- End of a robot's forearm: holds the tilting wrist between two cheeks and houses the gears behind it.
- Datum: tilt axis (y) crossing the forearm axis (z forward, x up).
- Forearm: face z = −340, spigot 72 mm, eight M8 on 96 mm, two 8 mm pins on that circle at 0° and 135°.
- Wrist: 112 mm wide at the axis; 142 mm wide from 88 mm out, where two small bosses stand out to y = −73. Tilts ±125°.
- Tilt reducer: pilot 113, flange 133 mm seated at y = −72, twelve M5 on 123, and a 6 mm pin on that circle, toward the forearm.
- Opposite: bearing 90 × 10 mm from y = 70, with an 85 × 8 mm seal inside it.
- Two gear-shaft housings, 70 mm, on a cross axis at z = −267, flanges seated at y = ±79, each with four M5 on 84.
- Belts join both axes outside the cheeks, under covers. Each has a tension roller on an M6 screw at z = −156: at x = 32.5 on the −y side, and at x = 16.6 on the +y side.
- The gears run in grease and are adjusted in place.
- Tilt zero: a bar with two 6 mm gauge pins joins fork and wrist. The fork's reamed hole, 10 mm deep, is in the top of the +y cheek, at y = 81.5 and z = 0.
- Rear face: 480 N m bending at rest, 630 N m peak twist.
- 400 a year.

It hangs far out on the arm, so it is aluminium, and its closed gear case with cored bores calls for a sand casting. A356 in the T6 state is strong enough.

The cheeks stand 150 mm apart, which clears the wrist's 142 mm nose by 4 mm a side and its two bosses by 2 mm. Round the tilt axis, bosses reach in to y = ±60 to give the reducer and the bearing deeper seats, 4 mm from the wrist's sides. Cheek faces at y = −92 and 88 carry the belt covers.

The gear case lies behind a 16 mm throat wall. Its 116 mm throat and a 100 × 56 mm window underneath let the core out, and later hands and grease in. Both have milled pads for lids.

The rear wall is 18 mm thick. Eight M8 on washers, at 20 kN each, hold 8 × 20 kN × 0.15 × 48 mm ≈ 1,150 N m by friction against 630. Bending adds 4 × 480 / (8 × 0.096) ≈ 2.5 kN to the worst bolt.

It is milled from five sides.

The model, in CadQuery:

```python
"""Wrist fork."""

from math import cos, hypot, pi, radians, sin, sqrt, tan
import cadquery as cq

FORE_LENGTH = 1015
STOCK, DRAFT = 3, 1.2  # machining stock and draft of the castings
LEAD = 0.5
RING_TIGHT = 0.02  # a large bearing's ring in its seat or on its journal, half of it for a small one; the other ring slides
PITCH = {3: 0.5, 4: 0.7, 5: 0.8, 6: 1, 8: 1.25, 10: 1.5, 12: 1.75, 16: 2, 20: 2.5}
TAP_DRILL = {3: 2.5, 4: 3.3, 5: 4.2, 6: 5, 8: 6.8, 10: 8.5, 12: 10.2, 16: 14, 20: 17.5}
CLEAR = {3: 3.4, 4: 4.5, 5: 5.5, 6: 6.6, 8: 9, 10: 11, 12: 13.5, 16: 17.5, 20: 22}
DRILL_POINT = 140
DOWELS = {6: 16, 8: 20}  # ISO 2338: diameter and length
ZERO_PIN, ZERO_DEPTH = 6, 10  # each axis is at zero when a gauge pin, or a pair of them in a bar, enters a reamed hole in both of its links
REDUCER_D, REDUCER_PILOT, REDUCER_FRONT, CASE_CIRCLE, CASE_COUNT, CASE_PIN = 133, 113, 42, 123, 12, 6
BEARINGS = {6002: (15, 32, 9), 6006: (30, 55, 13), 6804: (20, 32, 7), 6805: (25, 37, 7), 6814: (70, 90, 10), 6817: (85, 110, 13), 6906: (30, 47, 9)}
SEALS = {15: (15, 21, 3), 20: (20, 32, 7), 30: (30, 47, 7), 35: (35, 47, 7), 70: (70, 85, 8)}
WASHERS = {8: (8.4, 16, 1.6), 10: (10.5, 20, 2)}
FORE_FRONT = 675
FORE_FRONT_R = 69
FORK_CIRCLE = 96
FORK_SPIGOT = 72
FORK_REAR_WALL = 18
FORK_PINS = (0, 135)
FORK_BACK, FORK_HALF, FORK_HEAD_R, FORK_CORNER, FORK_BLEND, FORK_END = FORE_FRONT - FORE_LENGTH, 72, 87, 45, 70, -337
CHEEK_IN, BOSS_IN, BOSS_R, NEAR_FACE, FAR_FACE, THROAT, THROAT_BORE, THROAT_WALL, FORK_WALL = 75, 60, 80, 92, 88, -148, 116, 16, 10
NEAR_INSET = 2
FAR_INSET = 4
WINDOW = (100, 56)
WINDOW_AT = -232
WINDOW_RIM = 15
WINDOW_PAD = 73
WINDOW_DEPTH = 16
FORK_STOCK = 2
THROAT_LID = 132
J5_FACE = -30
J5_BELT, J6_BELT = (52, "-Y", NEAR_FACE), (32, "+Y", FAR_FACE)  # its pulleys' teeth, and the cheek that it runs on
BELT_SPAN = 267
BELT_PITCH = 5
BELT_BACK = 1.7
IDLER_D = 36
BELT_PUSH = 28
CARTRIDGE_D = 70
CARTRIDGE_SEAT = 79
CARTRIDGE_FLANGE = 96
CARTRIDGE_CIRCLE = 84
SUPPORT_Y = 70
WAYS = {"+X": (1, 0, 0), "-X": (-1, 0, 0), "+Y": (0, 1, 0), "-Y": (0, -1, 0), "+Z": (0, 0, 1), "-Z": (0, 0, -1)}


def facing(way, x=0, y=0, z=0, out=0):
    """A plane through a point, or so far out from it, looking one way."""
    normal = cq.Vector(*WAYS[way])
    return cq.Plane(cq.Vector(x, y, z) + normal * out, (0, 0, 1) if "X" in way else (1, 0, 0), normal)


def polar(radius, angle):
    return radius * cos(radians(angle)), radius * sin(radians(angle))


def leaning(radius, angle):
    """(x, z) of a point at an angle from the z axis toward +x."""
    return polar(radius, 90 - angle)


def circle_of(d, count):
    """A bolt circle, which straddles the x axis."""
    return [polar(d / 2, 180 / count + 360 * k / count) for k in range(count)]


def corners(x, y):
    return [(x, y), (-x, y), (-x, -y), (x, -y)]


def mirrored(spots):
    """The same places, seen from the other side."""
    return [(u, -v) for u, v in spots]


def panel(plane, width, height, radius, depth):
    """A plate with rounded corners."""
    sketch = cq.Sketch().rect(width, height).vertices().fillet(radius)
    return cq.Workplane(plane).placeSketch(sketch).extrude(depth)


def disc(plane, radius, depth):
    return cq.Workplane(plane).circle(radius).extrude(depth)


def turned(plane, profile):
    """Revolves a profile of (radius, height) about a plane's normal."""
    section = cq.Plane(plane.origin, plane.xDir, -plane.yDir)
    return cq.Workplane(section).polyline(profile).close().revolve(360, (0, 0, 0), (0, 1, 0))


def flat(plane, width, length, height):
    """A face that is milled right across."""
    return cq.Workplane(plane).rect(width, length).extrude(height)


def fitted(plane, d, height):
    """A bore with a lead-in at its mouth."""
    r = d / 2
    return turned(plane, [(0, 0), (r, 0), (r, height - LEAD), (r + LEAD, height), (0, height)])


def holes(plane, spots, d, depth, thread=0, thread_depth=0):
    """Drilled holes, which may be threaded."""
    r = d / 2
    mouth = [(thread / 2, -thread_depth), (thread / 2, 0)] if thread else []
    profile = [(0, -depth - r / tan(radians(DRILL_POINT / 2))), (r, -depth), (r, -thread_depth), *mouth, (0, 0)]
    drill = turned(cq.Plane.XY(), profile).val()
    return cq.Workplane(plane).pushPoints(spots).eachpoint(lambda loc: drill.moved(loc), True)


def tapped(plane, spots, size, depth, drilled=None):
    return holes(plane, spots, TAP_DRILL[size], drilled or depth + 3 * PITCH[size], size, depth)


def tapped_through(plane, spots, size, wall):
    return tapped(plane, spots, size, wall + 2.5 * PITCH[size], wall + 5 * PITCH[size])


def cheek_outline():
    """A cheek and its cover: a round head over J5, blended into the straight run of the belt."""
    half, corner = FORK_HALF, FORK_CORNER
    blend_x = half + FORK_BLEND
    blend_z = -sqrt((FORK_HEAD_R + FORK_BLEND) ** 2 - blend_x**2)
    scale = FORK_HEAD_R / hypot(blend_x, blend_z)
    neck_x, neck_z = blend_x * scale, blend_z * scale
    return (
        cq.Workplane("XZ")
        .moveTo(half, FORK_END + corner)
        .lineTo(half, blend_z)
        .tangentArcPoint((neck_x, neck_z), relative=False)
        .threePointArc((0, FORK_HEAD_R), (-neck_x, neck_z))
        .tangentArcPoint((-half, blend_z), relative=False)
        .lineTo(-half, FORK_END + corner)
        .tangentArcPoint((-half + corner, FORK_END), relative=False)
        .lineTo(half - corner, FORK_END)
        .tangentArcPoint((half, FORK_END + corner), relative=False)
        .close()
    )


def fork_body():
    near = cheek_outline().extrude(NEAR_FACE + FORK_STOCK, taper=DRAFT)
    far = cheek_outline().extrude(FAR_FACE + FORK_STOCK, taper=DRAFT).mirror("XZ")
    rim = panel(facing("-X", 5 - FORK_HALF, 0, WINDOW_AT), WINDOW[0] + 2 * WINDOW_RIM, WINDOW[1] + 2 * WINDOW_RIM, 14 + WINDOW_RIM,
                WINDOW_PAD + FORK_STOCK - FORK_HALF + 5)
    return near.union(far).union(disc(facing("+Z", z=FORK_BACK - FORK_STOCK), FORE_FRONT_R, 50 + FORK_STOCK)).union(rim)


def fork_room():
    """The gap between the cheeks, the mitre gears' case behind it, and the cored bores."""
    floor = FORK_BACK + FORK_REAR_WALL + 2
    wall = FORK_WALL + 1
    bottom, top = FORK_END + wall, THROAT - THROAT_WALL
    case = (
        cq.Workplane("XY", origin=(0, 0, bottom))
        .rect(2 * (FORK_HALF - wall), 2 * CHEEK_IN)
        .extrude(top - bottom)
        .edges("|Y and <Z")
        .fillet(FORK_CORNER - wall)
        .intersect(cq.Workplane("XY", origin=(0, 0, floor)).rect(200, 200).extrude(200))
    )
    room = (
        panel(facing("+X", -110, 0, THROAT + 149), 300, 2 * CHEEK_IN, 6, 220)
        .cut(panel(facing("+Z", z=THROAT - 2), 2 * FORK_HEAD_R, THROAT_LID, 1, 2 + FORK_STOCK))
        .union(case)
        .cut(panel(facing("-X", WINDOW_DEPTH - WINDOW_PAD, 0, WINDOW_AT), WINDOW[0] + 4 * WINDOW_RIM, WINDOW[1] + 2 * WINDOW_RIM, 5, WINDOW_DEPTH + FORK_STOCK))
        .union(disc(facing("+Z", z=floor), THROAT_BORE / 2, THROAT + 5 - floor))
    )
    for way, boss in (("-Y", BOSS_R), ("+Y", 56)):
        for r, z in ((boss, 0), (55, -BELT_SPAN)):
            room = room.cut(turned(facing(way, z=z), [(0, BOSS_IN), (r, BOSS_IN), (r + 2, CHEEK_IN + 1), (0, CHEEK_IN + 1)]))
    return (
        room.union(disc(facing("-Y", y=100, z=-BELT_SPAN), CARTRIDGE_D / 2 - STOCK, 200))
        .union(disc(facing("-Y"), REDUCER_PILOT / 2 - STOCK, 100))
        .union(disc(facing("+Y"), BEARINGS[6814][1] / 2 - 6, 100))
        .union(disc(facing("+Z", z=FORK_BACK - 10), FORK_SPIGOT / 2 - STOCK, floor + 11 - FORK_BACK))
        .union(panel(facing("-X", z=WINDOW_AT), *WINDOW, 14, WINDOW_PAD + 5))
    )


def cover_spots(inset):
    """Screws round the rim of a cheek, in (x, z)."""
    side = FORK_HALF - inset - 8.5
    return [p for s in (1, -1) for p in (leaning(FORK_HEAD_R - inset - 8.5, 45 * s), (s * side, -110), (s * side, -215), (s * 25, FORK_END + inset + 8.5))]


def pulley_r(teeth):
    return teeth * BELT_PITCH / (2 * pi) - 0.57


def idler_at(teeth):
    return round(pulley_r(teeth) + BELT_BACK + IDLER_D / 2 - BELT_PUSH, 1), THROAT - THROAT_WALL / 2


CASE_SEAT = REDUCER_FRONT - J5_FACE
CASE_PLANE = facing("-Y", out=CASE_SEAT)
REAR_PLANE = facing("-Z", z=FORK_BACK)
WINDOW_PLANE = facing("-X", -WINDOW_PAD, 0, WINDOW_AT)
FACE_SIZE = (2 * FORK_HEAD_R + 10, 2 * FORK_HEAD_R + 10 - FORK_END, 3)

FORK_CUTS = [
    # near face, J5 case seat and pilot
    flat(facing("-Y", 0, -NEAR_FACE, FORK_END / 2 + 40), *FACE_SIZE),
    disc(CASE_PLANE, REDUCER_D / 2 + 1, NEAR_FACE - CASE_SEAT),
    fitted(facing("-Y", out=BOSS_IN - 1), REDUCER_PILOT, CASE_SEAT - BOSS_IN + 1),
    # far face, support bearing seat and seal seat
    flat(facing("+Y", 0, FAR_FACE, FORK_END / 2 + 40), *FACE_SIZE),
    fitted(facing("+Y", y=SUPPORT_Y), BEARINGS[6814][1] - RING_TIGHT, FAR_FACE - SUPPORT_Y),
    fitted(facing("+Y", y=BOSS_IN - 1), SEALS[70][1], SUPPORT_Y - BOSS_IN + 1),
    # rear face, forearm pilot and seat of the forearm bolts
    disc(REAR_PLANE, FORE_FRONT_R + 3, 3),
    fitted(facing("-Z", z=FORK_BACK + FORK_REAR_WALL + 3), FORK_SPIGOT, FORK_REAR_WALL + 3),
    disc(facing("+Z", z=FORK_BACK + FORK_REAR_WALL), (FORK_CIRCLE + WASHERS[8][1] + 2) / 2, 6),
    # window pad and throat pad
    flat(WINDOW_PLANE, WINDOW[0] + 3 * WINDOW_RIM, WINDOW[1] + 3 * WINDOW_RIM, FORK_STOCK + 1),
    panel(facing("+X", -FORK_HALF - 1, 0, THROAT + 17 / 2), 17, THROAT_LID + 16, 8, 2 * (FORK_HALF + 1)),
    # cover screws
    tapped(facing("-Y", y=-NEAR_FACE), cover_spots(NEAR_INSET), 4, 8, 9.5),
    tapped(facing("+Y", y=FAR_FACE), mirrored(cover_spots(FAR_INSET)), 4, 8, 9.5),
    # J5 case screws and dowel
    tapped_through(CASE_PLANE, circle_of(CASE_CIRCLE, CASE_COUNT), 5, CASE_SEAT - BOSS_IN),
    holes(CASE_PLANE, [(0, -CASE_CIRCLE / 2)], CASE_PIN, CASE_SEAT - BOSS_IN + 1),
    # forearm bolts and dowels
    holes(REAR_PLANE, circle_of(FORK_CIRCLE, 8), CLEAR[8], FORK_REAR_WALL + 3),
    holes(REAR_PLANE, mirrored([polar(FORK_CIRCLE / 2, angle) for angle in FORK_PINS]), 8, DOWELS[8] / 2 + 2),  # unevenly spaced, so that the fork fits one way only
    # throat cover screws
    tapped(facing("+Z", z=THROAT), corners(59, 27) + corners(36, 54), 4, 10.5, 12),
    # window cover screws
    tapped(WINDOW_PLANE,
           [*corners(WINDOW[0] / 2 - 10, WINDOW[1] / 2 + 7), *[p for s in (1, -1) for p in ((0, s * (WINDOW[1] / 2 + 7)), (s * (WINDOW[0] / 2 + 7), 0))]], 4, 10.5, 12),
    # J5 zero hole
    holes(facing("+X", FORK_HEAD_R - 1, (CHEEK_IN + FAR_FACE) / 2), [(0, 0)], ZERO_PIN, ZERO_DEPTH),
]

for teeth, way, face in (J5_BELT, J6_BELT):
    idler_x, idler_z = idler_at(teeth)
    cartridge_plane = facing(way, z=-BELT_SPAN, out=CARTRIDGE_SEAT)
    FORK_CUTS += [
        # cartridge seat, bore and screws
        disc(cartridge_plane, CARTRIDGE_FLANGE / 2 + 1, NEAR_FACE - CARTRIDGE_SEAT),
        fitted(facing(way, z=-BELT_SPAN, out=BOSS_IN - 1), CARTRIDGE_D, CARTRIDGE_SEAT - BOSS_IN + 1),
        tapped(cartridge_plane, circle_of(CARTRIDGE_CIRCLE, 4), 5, 11),
        # idler screw
        tapped(facing(way, idler_x, 0, idler_z, out=face), [(0, 0)], 6, 15),
    ]

fork = fork_body().cut(fork_room())
for cut in FORK_CUTS:
    fork = fork.cut(cut)

result = fork
```
